This belt carries one side of a 525 kg mine robot. It runs round two wheels of 240 mm diameter, 939 mm apart, each with 31 round grooves 6.6 mm in radius. The grooves lie 28 to 48 mm either side of the middle plane; between them is a drum of 226 mm with an 18 mm slot in its middle. Two top rollers, 316 mm apart and 152 mm above the axles, lift the upper run; their middle lies 27 mm ahead of the wheels' middle. Straight below them, 88.5 mm under the axles, two road rollers bear on the lower run. All rollers are 50 mm across with a central groove, 18 wide and 9 deep. Peak pull is 2.4 kN, taken by a bought endless rubberised ply of steel cords, 96 wide and 2 thick. The belt may be 100 mm wide. It meets rock, water and coal mud, and must not hold a static charge. Sixty a year.

Grip, drive and guiding all have to come from one endless ring, so it is pressed and vulcanised in one piece round the cord ply. That needs a mould, but a joint in the belt would be its weakest place. Chloroprene stands water and oil, in a grade that leads static away.

The band is 11 mm thick, with the cords' middle 3.9 mm from its inner face. Inside are 106 round teeth of 6 mm radius, 0.6 less than the wheel's grooves. Rollers would rattle over bare teeth, so a smooth path 52 mm wide stands half a millimetre proud of them.

Every second pitch has a guide lug, 14 wide, which leaves 2 mm a side in the 18 mm slots. It stands 7.5 mm above the path, so the roller's 9 mm groove clears it. Outside, 53 tread bars 7 mm high bite into soft ground.

The ply stands on one edge in the mould, so the rubber covers only its other edge, by 4 mm.

The model, in build123d:

```python
"""Main track."""

import math
from math import atan2, cos, degrees, radians, sin, tan
from build123d import *

BASE, AXLE_Z = 939, 138
AXLE_Y = BASE / 2
TRACK_W = 100
WHEEL_R = 120
TRACK = dict(teeth=106, cord=3.9, tooth=6, thick=11, lug=7, lug_foot=28, lug_top=20, ply=(2, TRACK_W, 4))  # ply: the steel cords' layer, the belt's width, and the rubber over one edge
GUIDE_W = 14
GUIDE_H = 14
ROLLER_PATH_W = 52
PATH_PROUD = 0.5
CARRIER_Y = -27
ROLLER_R = 25
ROLLER_SPAN = 158
TOP_ROLLER_Z = 290
ROLLER_OFF = TRACK["tooth"] + PATH_PROUD + ROLLER_R


def polar(r, angle):
    return r * cos(radians(angle)), r * sin(radians(angle))


def outline(points, plane=Plane.XY):
    """A face through corners (x, y), or (x, y, radius) where they are rounded."""
    corners, edges = [], []
    for before, here, after in zip(points[-1:] + points[:-1], points, points[1:] + points[:1]):
        p = Vector(*here[:2])
        if len(here) < 3 or not here[2]:
            corners.append([p])
            continue
        a, b = (Vector(*before[:2]) - p).normalized(), (Vector(*after[:2]) - p).normalized()
        half = math.acos(a.dot(b)) / 2
        corners.append([p + a * (here[2] / tan(half)), p + (a + b).normalized() * (here[2] / sin(half) - here[2]), p + b * (here[2] / tan(half))])
    for here, after in zip(corners, corners[1:] + corners[:1]):
        if len(here) == 3:
            edges.append(Edge.make_three_point_arc(*here))
        if (after[0] - here[-1]).length > 1e-6:
            edges.append(Edge.make_line(here[-1], after[0]))
    return facing(edges, plane)


def facing(edges, plane=Plane.XY):
    face = Face(Wire(edges))
    return plane.location * (face if face.normal_at().Z > 0 else -face)


class Loop:
    """The way of a belt round wheels (x, y, radius), anticlockwise; s is measured along its cords."""

    def __init__(self, wheels, belt):
        self.belt, self.wheels, self.runs, self.length = belt, wheels, [], 0
        normals = [degrees(atan2(b[1] - a[1], b[0] - a[0]) - math.acos((a[2] - b[2]) / math.dist(a[:2], b[:2]))) for a, b in zip(wheels, wheels[1:] + wheels[:1])]
        for k, (a, b) in enumerate(zip(wheels, wheels[1:] + wheels[:1])):
            arc = radians((normals[k] - normals[k - 1]) % 360) * (a[2] + belt["cord"])
            self.runs.append((self.length, arc, normals[k - 1], normals[k]))
            self.length += arc + math.sqrt(math.dist(a[:2], b[:2]) ** 2 - (a[2] - b[2]) ** 2)
        self.pitch = self.length / belt["teeth"]

    def at(self, s, out=0):
        """The point that lies out from the belt's inner face."""
        s %= self.length
        (start, arc, enter, leave), (x, y, r) = [pair for pair in zip(self.runs, self.wheels) if pair[0][0] <= s][-1]
        angle = enter + degrees((s - start) / (r + self.belt["cord"])) if s - start < arc else leave
        return Vector(x, y) + Vector(*polar(r + out, angle)) + Vector(*polar(max(s - start - arc, 0), angle + 90))

    def face(self, out):
        edges = []
        for (start, arc, _, _), end in zip(self.runs, [run[0] for run in self.runs[1:]] + [0]):
            edges += [Edge.make_three_point_arc(*(self.at(start + arc * k / 2, out) for k in range(3))), Edge.make_line(self.at(start + arc, out), self.at(end, out))]
        return facing(edges)

    def block(self, s, foot, top, foot_out, top_out):
        """A lug that stands at s."""
        p, n = self.at(s), self.at(s, 1) - self.at(s)
        return outline([tuple(p + n * out + Vector(-n.Y, n.X) * w)[:2] for w, out in ((-foot / 2, foot_out), (foot / 2, foot_out), (top / 2, top_out), (-top / 2, top_out))])

    def tooth_angle(self, wheel):
        """The direction of the tooth nearest the middle of a wheel's wrap."""
        start, arc = self.runs[wheel][:2]
        p = self.at(round((start + arc / 2) / self.pitch) * self.pitch)
        return degrees(atan2(p.Y - self.wheels[wheel][1], p.X - self.wheels[wheel][0]))

    def ply(self):
        """The layer of steel cords, on the pitch line; it stands on one edge in the mould."""
        thick, width, cover = self.belt["ply"]
        with BuildSketch(Plane.XY.offset(-width / 2)) as layer:
            add(self.face(self.belt["cord"] + thick / 2))
            add(self.face(self.belt["cord"] - thick / 2), mode=Mode.SUBTRACT)
        return layer.sketch, width - cover

    def section(self):
        belt = self.belt
        with BuildSketch() as sketch:
            add(self.face(belt["thick"]))
            add(self.face(0), mode=Mode.SUBTRACT)
            with Locations(*(self.at(k * self.pitch) for k in range(belt["teeth"]))):
                Circle(belt["tooth"])
            add([self.block(k * self.pitch, belt["lug_foot"], belt["lug_top"], belt["thick"] - 2, belt["thick"] + belt["lug"] + 1) for k in range(0, belt["teeth"], 2)])
            add(self.face(belt["thick"] + belt["lug"]), mode=Mode.INTERSECT)
        return sketch.sketch


TRACK_LOOP = Loop([(-AXLE_Y, 0, WHEEL_R), (AXLE_Y, 0, WHEEL_R), *[(CARRIER_Y + e * ROLLER_SPAN, TOP_ROLLER_Z - AXLE_Z, ROLLER_OFF) for e in (1, -1)]], TRACK)


def cord_ply(loop):
    with BuildPart() as cords:
        extrude(*loop.ply())
    return cords.part


with BuildPart() as track:
    extrude(TRACK_LOOP.section(), TRACK_W / 2, both=True)
    with BuildSketch():  # the rollers' smooth path
        add(TRACK_LOOP.face(1))
        add(TRACK_LOOP.face(-TRACK["tooth"] - PATH_PROUD), mode=Mode.SUBTRACT)
    extrude(amount=ROLLER_PATH_W / 2, both=True)
    extrude([TRACK_LOOP.block(k * TRACK_LOOP.pitch, 20, 12, 1, -GUIDE_H) for k in range(0, TRACK["teeth"], 2)], GUIDE_W / 2, both=True)
    add(cord_ply(TRACK_LOOP), mode=Mode.SUBTRACT)

result = track.part
```
